Five nylon lines, 2 mm thick, close the digits of a wrist-powered prosthetic hand. This part anchors them on the forearm, and each must be set to length by itself, from above, at the fitting.

It sits on a leather cuff 2 mm thick. Datum: the cuff's crown, 14 mm behind the wrist axis. The crown has a 35 mm outside radius for 40° to each side and rises 11.5° toward the elbow. The lines come from the hand in front and must enter 5.5 mm above the crown, within 10 mm of the middle. Their spare ends leave at the back. Nothing may stand ahead of the datum, because the hand tips back toward it.

Each line pulls up to 65 N, 325 N together. The wearer's arm is right under the leather. Sweat and rain; 20 a year.

Separate setting means a screw per line. The five 2.3 mm tunnels lie at 3.4 mm pitch, but the inserts for M3 set screws are 4 mm across and would overlap in one row. They stand in two rows, 9 and 16.5 mm back, so neighbours in a row are 6.8 mm apart. Each screw hole runs 0.6 mm into the tunnel's floor, and the screw kinks its line into that dimple.

A saddle, 4.3 mm thick and about 60 mm long, follows the cuff and spreads the 325 N over the leather. Three M4 screws hold it, two beside the block and one near the tail, with nut seats 4 mm above the leather.

It is ABS, printed solid on its front face so that the tunnels stand nearly upright. The screw holes and insert seats are drilled afterwards.

The part in CadQuery (millimetres):

```python
"""Cable block. Origin in the middle of the wrist axis, the elbow toward +y, z up; the datum on the cuff's crown is at (0, 14, 23.85)."""

from math import copysign, cos, radians, sin, tan
import cadquery as cq

BAR_IN = 27
BAR_H = 16
BAR_SPLAY = 3.3
CUFF_TOP, CUFF_RISE, CROWN_R, CROWN_ANGLE = 21, 11.5, 35, 40
BILGE_Z, BILGE_R, BILGE_ANGLE, SLIT = -5, 13, 80, 4
SADDLE_T, SADDLE_FRONT, SADDLE_HALF, SADDLE_SIDE, SADDLE_APEX, SADDLE_R = 4.3, 14, 26.5, 34, 86, 10
SADDLE_DROP = 9
BLOCK_H, BLOCK_L, BLOCK_TOP_W, BLOCK_R = 11.5, 23, 22, 4
BLOCK_FOOT, BLOCK_FOOT_W = 4, (44, 34)  # below the crown; width at the front and the rear
MOUTH_W, MOUTH_H, MOUTH_DEPTH = 19, 6, 3
LINE_PITCH, LINE_H, LINE_HOLE = 3.4, 5.5, 2.3
DIMPLE = 0.6
DIMPLE_FLOOR = LINE_H - LINE_HOLE / 2 - DIMPLE
SET_SCREW_HOLE = 3.1
SET_SCREW_ROWS = (9, 16.5)
INSERT_D, INSERT_L = 4, 4
BLOCK_SCREWS = [(-32, 25), (32, 25), (0, 64)]  # angle from the crown, and y
BLOCK_HOLE = 4.5
NUT_SEAT_D = 9
NUT_SEAT_H = 4


def polar(length, angle):
    return cq.Vector(length * cos(radians(angle)), length * sin(radians(angle)))


def across(y):
    """The plane across the arm at y; its sketch coordinates are x and z."""
    return cq.Workplane("XZ", origin=(0, y, 0))


def runs(line, offset=0):
    """A bent sheet's section is a start, a heading and legs of (flat, turn to the left, radius).
    Gives the points of its flats (two) and bends (three), offset to the left."""
    at, heading, legs = line
    at, out = cq.Vector(*at), []
    for flat, turn, radius in legs:
        if flat:
            out.append([p + polar(offset, heading + 90) for p in (at, at + polar(flat, heading))])
            at = at + polar(flat, heading)
        if radius:
            r = copysign(radius, turn)
            centre = at + polar(r, heading + 90)
            out.append([centre - polar(r - offset, heading + turn * k + 90) for k in (0, 0.5, 1)])
            at = centre - polar(r, heading + turn + 90)
        heading += turn
    return out


def section(y, line, offset=0):
    """The outline of all that the line encloses."""
    path = runs(line, offset)
    outline = across(y).moveTo(path[0][0].x, path[0][0].y)
    for run in path:
        if len(run) == 2:
            outline = outline.lineTo(run[1].x, run[1].y)
        else:
            outline = outline.threePointArc((run[1].x, run[1].y), (run[2].x, run[2].y))
    return outline.close().val()


def cuff_top(y):
    return CUFF_TOP + y * tan(radians(CUFF_RISE))


def cuff_line(y):
    """The outside of the cuff, from the slit round over the top."""
    half, crown, bilge = BAR_IN + y * tan(radians(BAR_SPLAY)), radians(CROWN_ANGLE), radians(BILGE_ANGLE)
    shoulder_r = (half - CROWN_R * sin(crown)) / (1 - sin(crown))
    side = cuff_top(y) - CROWN_R * (1 - cos(crown)) - shoulder_r * cos(crown) - BILGE_Z
    flap = (half - BILGE_R * (1 - cos(bilge)) - SLIT / 2) / sin(bilge)
    shoulder = (CROWN_ANGLE - 90, shoulder_r)
    return ((-SLIT / 2, BILGE_Z - BILGE_R * sin(bilge) - flap * cos(bilge)), 90 + BILGE_ANGLE,
            [(flap, -BILGE_ANGLE, BILGE_R), (side, *shoulder), (0, -2 * CROWN_ANGLE, CROWN_R), (0, *shoulder), (side, -BILGE_ANGLE, BILGE_R), (flap, 0, 0)])


def cuff(offset=0):
    """All that the cuff encloses along the saddle, grown by the offset."""
    return cq.Workplane(obj=cq.Solid.makeLoft([section(y, cuff_line(y), offset) for y in (SADDLE_FRONT - 1, SADDLE_APEX)], True))


def on_crown(angle, y):
    """A place on the cuff's crown, z pointing out of the leather."""
    a = radians(angle)
    normal = (sin(a), -cos(a) * tan(radians(CUFF_RISE)), cos(a))
    return cq.Plane((CROWN_R * sin(a), y, cuff_top(y) - CROWN_R * (1 - cos(a))), (cos(a), 0, -sin(a)), normal)


def hump(foot):
    """The section of the raised block, from its foot's width."""
    return (
        cq.Sketch()
        .polygon([(-foot / 2, -BLOCK_FOOT), (foot / 2, -BLOCK_FOOT), (BLOCK_TOP_W / 2, BLOCK_H), (-BLOCK_TOP_W / 2, BLOCK_H), (-foot / 2, -BLOCK_FOOT)])
        .vertices(">Y")
        .fillet(BLOCK_R)
    )


BLOCK = on_crown(0, SADDLE_FRONT)
BLOCK_SEATS = [on_crown(*place) for place in BLOCK_SCREWS]
SET_SCREWS = [((i - 2) * LINE_PITCH, SET_SCREW_ROWS[1 - i % 2]) for i in range(5)]

# saddle that follows the cuff
plan = (
    cq.Workplane("XY", origin=(0, 0, BAR_H / 2 + 3))
    .polyline([(-SADDLE_HALF, SADDLE_FRONT), (SADDLE_HALF, SADDLE_FRONT), (SADDLE_HALF, SADDLE_SIDE), (0, SADDLE_APEX), (-SADDLE_HALF, SADDLE_SIDE)])
    .close()
    .extrude(40)
    .edges("|Z and (not <Y)")
    .fillet(SADDLE_R)
)
block = cuff(SADDLE_T).intersect(plan)

# raised block that clamps the tendons
front, rear = [hump(foot) for foot in BLOCK_FOOT_W]
block = block.union(
    cq.Workplane(BLOCK)
    .transformed(rotate=(90, 0, 0), offset=(0, -1, 0))
    .placeSketch(front, rear.moved(cq.Location(cq.Vector(0, 0, -(BLOCK_L + 1)))))
    .loft(ruled=True)
)
block = (
    block
    .intersect(across(SADDLE_FRONT).rect(200, 200).extrude(-100))
    .intersect(cq.Workplane(BLOCK).workplane(offset=-SADDLE_DROP).rect(200, 200).extrude(100))
    .cut(cuff())
)

mouth = cq.Workplane(BLOCK).workplane(offset=LINE_H).box(MOUTH_W, 2 * MOUTH_DEPTH + 2, MOUTH_H)
lines = (
    cq.Workplane(BLOCK)
    .transformed(rotate=(-90, 0, 0), offset=(0, 0, LINE_H))
    .rarray(LINE_PITCH, 1, 5, 1)
    .circle(LINE_HOLE / 2)
    .extrude(BLOCK_L + 1)
)
block = block.cut(mouth).cut(lines)

top = cq.Workplane(BLOCK).workplane(offset=BLOCK_H)
for diameter, depth in ((SET_SCREW_HOLE, BLOCK_H - DIMPLE_FLOOR), (INSERT_D, INSERT_L)):
    block = block.cut(top.pushPoints(SET_SCREWS).circle(diameter / 2).extrude(-depth, combine=False))

for seat in BLOCK_SEATS:
    nut_seat = cq.Workplane(seat).workplane(offset=NUT_SEAT_H).circle(NUT_SEAT_D / 2).extrude(BLOCK_H)
    screw = cq.Workplane(seat).workplane(offset=NUT_SEAT_H).circle(BLOCK_HOLE / 2).extrude(1.5 * SADDLE_T, both=True)
    block = block.cut(nut_seat).cut(screw)

result = block
```
